The last reducer of a welding robot's wrist stands out of the wrist body and needs a cover against spatter. Take the reducer's output face as datum. The body's front is 37 mm behind it, 82 mm wide and 88 mm high, with M3 threads on an 84 mm circle at 45°. The reducer's 73 mm flange has its front 18 mm behind the datum, and carries screw heads 4 mm high; before it the case is 54 mm across. A rotating tool flange, 68 mm in diameter, begins 2 mm behind the datum. The wrist swings between the forearm's two cheeks, which stand 88 mm apart, 44 mm to each side of the axis, and the cap must pass between them. To set the axis to zero, a 4 mm pin through that flange, 30.5 mm from the axis and midway between two of the M3 threads, must enter this part. It bears no working load. Build rate: 300 a year.

Nearly every surface is round about one axis, so the cap is turned from 6061-T6 bar. It runs from the wrist body to 3 mm behind the datum, which leaves 1 mm to the turning flange.

Inside, a 73.3 mm bore passes over the reducer's flange and ends 13 mm behind the datum, 1 mm clear of the screw heads. The cap therefore stands on its foot alone and cannot disturb the reducer's clamping. The front opening is 54.1 mm and centres the cap on the case.

The body is 84 mm across, so M3 screws on an 84 mm circle would run into its wall. The 5 mm foot, turned to 97 mm, would not pass between the forearm's cheeks. It is milled to an 85 mm square with 28 mm corners, 1.5 mm clear of each cheek, and four 9 mm flutes make way for the screw heads and the key.

The front is 10 mm thick, enough for a reamed zero hole 5 mm deep. If the cap is ever removed, the zero must be checked again.

CAD program (FreeCAD, mm):

```python
"""Wrist cap."""

import FreeCAD as App
import Part
from FreeCAD import Vector

LEAD_IN = 0.5
ZERO_PIN = 4
SCREW_HOLE = 3.4


def turned(profile):
    """Revolves (radius, height) points about z."""
    points = [Vector(r, 0, z) for r, z in profile]
    face = Part.Face(Part.makePolygon([*points, points[0]]))
    return face.revolve(Vector(0, 0, 0), Vector(0, 0, 1), 360)


def oblong(x0, x1, y0, y1, r, z0, z1):
    """A block with round upright edges."""
    block = Part.makeBox(x1 - x0, y1 - y0, z1 - z0, Vector(x0, y0, z0))
    upright = [e for e in block.Edges if e.BoundBox.ZLength > (z1 - z0) / 2]
    return block.makeFillet(r, upright)


# strain wave reducer size 14: diameters of its flange and pilot, depth at which the flange starts
J6_FLANGE, J6_PILOT, J6_FLANGE_START = 73, 54, 18
WRIST_FACE = 47
J6_FACE_X = 84
CAP_D, CAP_FOOT, CAP_FOOT_R = 84, 5, 28  # the wrist cap's foot is square with round corners, and held down by screws that stand in flutes
CAP_Z, CAP_CEILING, J6_ZERO = (WRIST_FACE - J6_FACE_X, -3), 5 - J6_FLANGE_START, (30.5, 0)
CAP_FOOT_Z = CAP_Z[0] + CAP_FOOT

foot_r = (CAP_D + 13) / 2
flange_r = (J6_FLANGE + 0.3) / 2
pilot_r = (J6_PILOT + 0.1) / 2

outside = [
    (foot_r - LEAD_IN, CAP_Z[0]),
    (foot_r, CAP_Z[0] + LEAD_IN),
    (foot_r, CAP_FOOT_Z - LEAD_IN),
    (foot_r - LEAD_IN, CAP_FOOT_Z),
    (CAP_D / 2, CAP_FOOT_Z),
    (CAP_D / 2, CAP_CEILING - 3),
    (CAP_D / 2 - 4.5, CAP_Z[1] - 1),
    (CAP_D / 2 - 5.5, CAP_Z[1]),
]
bore = [
    (flange_r + LEAD_IN, CAP_Z[0]),
    (flange_r, CAP_Z[0] + LEAD_IN),
    (flange_r, CAP_CEILING),
    (pilot_r + LEAD_IN, CAP_CEILING),
    (pilot_r, CAP_CEILING + LEAD_IN),
    (pilot_r, CAP_Z[1] - LEAD_IN),
    (pilot_r + LEAD_IN, CAP_Z[1]),
]
cap = turned([*outside, *reversed(bore)])

half = CAP_D / 2 + 0.5
cap = cap.common(oblong(-half, half, -half, half, CAP_FOOT_R, *CAP_Z))

# flutes and foot screws
flute = oblong(CAP_D / 2 - 3.5, CAP_D / 2 + 9, -4.5, 4.5, 4.3, CAP_FOOT_Z, CAP_Z[1])
screw = Part.makeCylinder(SCREW_HOLE / 2, CAP_FOOT, Vector(CAP_D / 2, 0, CAP_Z[0]))
for tool in (flute, screw):
    for a in range(45, 360, 90):
        cap = cap.cut(tool.rotated(Vector(0, 0, 0), Vector(0, 0, 1), a))

# zero pin: a reamed hole, with the drilled pilot hole below it
pin_depth = 5
drill_d, drill_depth = ZERO_PIN - 0.2, pin_depth + 1
zero_pin = turned([
    (0, -drill_depth - 0.18 * drill_d),
    (drill_d / 2, -drill_depth),
    (drill_d / 2, -pin_depth),
    (ZERO_PIN / 2, -pin_depth),
    (ZERO_PIN / 2, 0),
    (0, 0),
])
cap = cap.cut(zero_pin.translated(Vector(*J6_ZERO, CAP_Z[1])))

result = cap.removeSplitter()
Part.show(result)
```
